At the back of the floodlight are four keys and a display, and rain must not get in past either. Design the piece that seals them and that the user presses.

The datum is the panel's centre, on the metal wall's outer face. In the wall are four 13 mm holes at x = ±8 and ±24, y = -11 mm, with a switch behind each, and a display opening 43 x 16 mm centred at y = 9.5. The switches stand on a circuit board whose face is 9.7 mm behind the datum. A clear window, 4 mm thick, is screwed down on a raised frame 1.5 mm above the wall. The frame leaves a recess of 69.5 x 43.5 mm. The window has 8.5 mm holes over the keys, so water reaches the space below it there; the display must remain visible and dry.

Keys should be found by touch, in the dark and with gloves. Range: -20 C to about 75 C. We need 3,000 a year.

Keys and seal are one silicone moulding, soft enough to press and elastic over the whole range. A 1 mm mat runs unbroken over the key holes, so water that enters round a key stops there. Each key is 7.5 mm across and stands over a 13 mm hole; the ring of mat round it flexes. The mat is flat underneath, so the switch must reach up to it: one 9.5 mm tall leaves 0.2 mm.

The display needs an opening in the mat, which must be fenced off from the wet side. A bead 1.2 mm wide and 1 mm high runs round the whole mat, with a bar across it between keys and display, 2.4 mm from the openings on either side. Mat and bead are 2 mm high in a 1.5 mm space: 25% squeeze. The window bows a little over the bar, so the squeeze is lower there, and that spot should be tested first.

The keys are 7 mm tall and stand 1.5 mm proud of the window. The mat, 69 x 43 mm, drops into the recess with play.

CAD program (FreeCAD, mm):

```python
"""Keypad. A mat that seals the key holes; its bead runs round the keys and round the display"""

import FreeCAD as App
import Part
from FreeCAD import Vector

DISPLAY_Y = 9.5
DISPLAY = (43, 16)
KEY_Y = -11
KEY_PITCH = 16
KEYS = [((k - 1.5) * KEY_PITCH, KEY_Y) for k in range(4)]
KEYPAD = (69, 43)
KEYPAD_T = 1
KEYPAD_BEAD = (1.2, 1)
KEY_D, KEY_H, KEY_BAR = 7.5, 7, -1.5        # the keys, and the bead between them and the display
BOARD_CORNER = 3


def rounded_box(length, depth, thickness, radius, center_y=0):
    """A box on z = 0, centred on (0, center_y), with rounded upright edges"""
    box = Part.makeBox(length, depth, thickness, Vector(-length / 2, center_y - depth / 2, 0))
    upright = [e for e in box.Edges if abs(e.CenterOfMass.z - thickness / 2) < 1e-4]
    return box.makeFillet(radius, upright)


def round_top(shape, top, radius):
    """Fillet all the edges that lie at the height top"""
    return shape.makeFillet(radius, [e for e in shape.Edges if abs(e.CenterOfMass.z - top) < 1e-4])


(width, height), inset = KEYPAD_BEAD, 0.7
x, y = KEYPAD[0] / 2 - inset - width, KEYPAD[1] / 2 - inset - width

bead = rounded_box(2 * (x + width), 2 * (y + width), KEYPAD_T + height, BOARD_CORNER)
for low, high in ((-y, KEY_BAR - width / 2), (KEY_BAR + width / 2, y)):
    opening = rounded_box(2 * x, high - low, KEYPAD_T + height, BOARD_CORNER - width, (low + high) / 2)
    bead = bead.cut(opening)
bead = round_top(bead, KEYPAD_T + height, width / 2 - 0.1)

display = rounded_box(*DISPLAY, KEYPAD_T, 1.5, DISPLAY_Y)
mat = rounded_box(*KEYPAD, KEYPAD_T, BOARD_CORNER).cut(display)

key = round_top(Part.makeCone(KEY_D / 2, KEY_D / 2 - 0.2, KEY_H), KEY_H, 0.8)
keys = [key.translated(Vector(kx, ky, 0)) for kx, ky in KEYS]

keypad = mat.multiFuse([bead] + keys).removeSplitter()

result = keypad
Part.show(result)
```
